On a robot's wrist shaft two ball bearings, 12 × 24 × 6 mm, sit in one sleeve. A part is needed between them on the shaft.

- Shaft: Ø12, turning at up to about 4600 rpm.
- The bearing seats in the sleeve have shoulders 42 mm apart, and the outer rings stand against them.
- An M4 screw in the shaft's end clamps both inner rings and this part together with about 7 kN. That force must not pass through the balls.
- The inner rings are just under 16 mm across at their faces.
- A lip seal for a 15 mm shaft, 3 mm wide, runs on this part and keeps gear grease from a belt. It is pushed on from one end.
- 300 a year.

If this part is shorter than the distance between the sleeve's shoulders, the end screw pulls the inner rings together and loads the balls. Its length is therefore the size that matters: 42 mm, ground to match the shoulders of the sleeve.

The seal fixes the outside at 15 mm, which also stays on the inner rings. A bore of 12.02 to 12.04 mm slides over the shaft. That leaves a 1.5 mm wall. The inner rings' corners are rounded by up to 0.6 mm at the shaft, so after the end tapers each face bears on as little as π × (7.1² − 6.6²) = 21.5 mm². The screw presses it with 7000 / 21.5 = 325 MPa. C45, hardened as below, carries that; plain mild steel, at 235 MPa, would yield.

It is turned and drilled from C45 bright bar, hardened to 45 to 50 HRC, then ground: the bore to size, the ends to length, and the outside by plunge grinding, true to the bore, to Ra 0.2 to 0.8 µm. Both ends taper by 0.4 mm over the last millimetre, so the seal's lip slides on without being cut, and the part can go in either way round. A lip seal needs at least 45 HRC, and turning marks would carry grease past the lip like a thread. A 12.2 mm bore would let the part sit 0.1 mm off centre and run out by 0.2 mm; at this speed a lip follows little more than 0.1 mm. With a 12.04 mm bore the part sits at most 0.02 mm off centre and runs out by 0.04 mm. At 3.6 m/s in grease its wear remains to be tested.

The model, in build123d:

```python
"""Bearing spacer. It takes the pull of the end screw from one inner ring to the other, past the balls, and the lip seal runs on it."""

import math
from typing import NamedTuple
from build123d import *

class Bore(NamedTuple):
    """A stepped seat. Each step is (diameter, depth), with a third number, the lead-in chamfer of its mouth, where it is a fit."""
    way: str
    level: float
    at: tuple
    steps: tuple


class Reducer(NamedTuple):
    """Along its own z from the seat of the case toward the output."""
    name: str
    start: float
    steps: tuple  # of the case: diameter, end
    output: tuple  # diameter, end, start, bore
    shaft: tuple  # of the input: diameter, end
    case_ring: tuple  # bolt circle, count, screw
    out_ring: tuple  # bolt circle, count, screw, depth
    grams: tuple  # case, output, input


WAYS = {"+X": (1, 0, 0), "-X": (-1, 0, 0), "+Y": (0, 1, 0), "-Y": (0, -1, 0), "+Z": (0, 0, 1), "-Z": (0, 0, -1)}
PITCH = {3: 0.5, 4: 0.7, 5: 0.8, 6: 1, 8: 1.25, 10: 1.5, 12: 1.75, 16: 2, 30: 2}
TAP_DRILL = {3: 2.5, 4: 3.3, 5: 4.2, 6: 5, 8: 6.8, 10: 8.5, 12: 10.2, 16: 14}
AXIS = (0, 0)
SW5 = Reducer("hollow strain wave reducer size 25, 50:1, with crossed roller bearing", -8, ((110, 0), (90, 13)), (80, 30, -4, 29), (44, 14), (100, 8, 4), (66, 6, 5, 13), (480, 950, 170))
SEAT_X = 58
J5_OUT_X = SEAT_X - SW5.output[1]
SLEEVE_FLANGE = (42, 3)
SLEEVE_END = 81
SHAFT_BEARING = (12, 24, 6)
SHAFT_SEAL = (15, 21, 3)  # it keeps the grease of the mitre gears from the belts


def spot(way, level, at=AXIS):
    return {"X": (level, at[0], at[1]), "Y": (at[0], level, at[1]), "Z": (at[0], at[1], level)}[way[1]]


def facing(way, level, at=AXIS):
    """The plane at that place whose z looks along way."""
    return Plane(spot(way, level, at), x_dir=(0, 1, 0) if way[1] == "X" else (1, 0, 0), z_dir=WAYS[way])


def shape(way, level, corners):
    """A flat outline that looks along way; a third number rounds a corner."""
    points, turns = [Vector(spot(way, level, c)) for c in corners], []
    for k, (p, c) in enumerate(zip(points, corners)):
        if len(c) > 2 and c[2]:
            a, b = (points[k - 1] - p).normalized(), (points[(k + 1) % len(points)] - p).normalized()
            half = math.acos(a.dot(b)) / 2
            turns.append((p + a * (c[2] / math.tan(half)), p + (a + b).normalized() * (c[2] / math.sin(half) - c[2]), p + b * (c[2] / math.tan(half))))
        else:
            turns.append((p,))
    edges = []
    for turn, after in zip(turns, turns[1:] + turns[:1]):
        if len(turn) > 1:
            edges.append(Edge.make_three_point_arc(*turn))
        if (after[0] - turn[-1]).length > 1e-6:
            edges.append(Edge.make_line(turn[-1], after[0]))
    face = Face(Wire(edges))
    return face if face.normal_at().dot(Vector(WAYS[way])) > 0 else -face


def half_section(points):
    """(radius, z) corners, to revolve about z."""
    return shape("+Y", 0, points)


def spun(points, way="+Z", level=0, at=AXIS):
    """A round body from (radius, height) corners, heights along way."""
    return facing(way, level, at).location * Solid.revolve(half_section(points), 360, Axis.Z)


def drill_depth(holes):
    if holes.kind == "tap":
        return holes.drilled or holes.depth + 3 * PITCH[holes.d]
    return holes.depth + (1 + 0.3 * holes.d) * (holes.kind == "ream")


def cutters(feature):
    """What a group of holes or a Bore takes away."""
    if isinstance(feature, Bore):
        points, top = [(0, 0)], 0
        for d, depth, *lead in feature.steps:
            points += [(d / 2 + lead[0], -top), (d / 2, -top - lead[0])] if lead else [(d / 2, -top)]
            points, top = points + [(d / 2, -depth)], depth
        return [spun(points + [(0, -top)], feature.way, feature.level, feature.at)]
    r, end = feature.d / 2, drill_depth(feature)
    points = [(0, 0), (feature.sink[0] / 2, 0), (feature.sink[0] / 2, -feature.sink[1]), (r, -feature.sink[1])] if feature.sink else [(0, 0), (r, 0)]
    points += [(r, -feature.depth), *[(TAP_DRILL[feature.d] / 2, -z) for z in (feature.depth, end)]] if feature.kind == "tap" else [(r, -end)]
    tip = 0.6 * points[-1][0] * bool(feature.drilled)
    return [spun(points + [(0, -end - tip)], feature.way, feature.level, at) for at in feature.at]


def machine(*features):
    """Cuts seats and holes into the piece that is being built."""
    for feature in features:
        add(cutters(feature), mode=Mode.SUBTRACT)


def lathe_piece(profile, *features):
    with BuildPart() as piece:
        revolve(half_section(profile), Axis.Z)
        machine(*features)
    return piece.part


SLEEVE_START = J5_OUT_X - SLEEVE_FLANGE[1]
INNER_BEARING_X = SLEEVE_START + 2
OUTER_BEARING_X = SLEEVE_END - SHAFT_BEARING[2]
# C45, hardened to 45 to 50 HRC, then ground: bore 12.02 to 12.04, ends to length, outside plunge-ground true to the bore, Ra 0.2 to 0.8
SPACER_BORE, SPACER_LONG = 12.03, OUTER_BEARING_X - INNER_BEARING_X - SHAFT_BEARING[2]
BEARING_SPACER_PROFILE = [(SPACER_BORE / 2, 0), (SHAFT_SEAL[0] / 2 - 0.4, 0), (SHAFT_SEAL[0] / 2, 1), (SHAFT_SEAL[0] / 2, SPACER_LONG - 1), (SHAFT_SEAL[0] / 2 - 0.4, SPACER_LONG), (SPACER_BORE / 2, SPACER_LONG)]

result = lathe_piece(BEARING_SPACER_PROFILE)
```
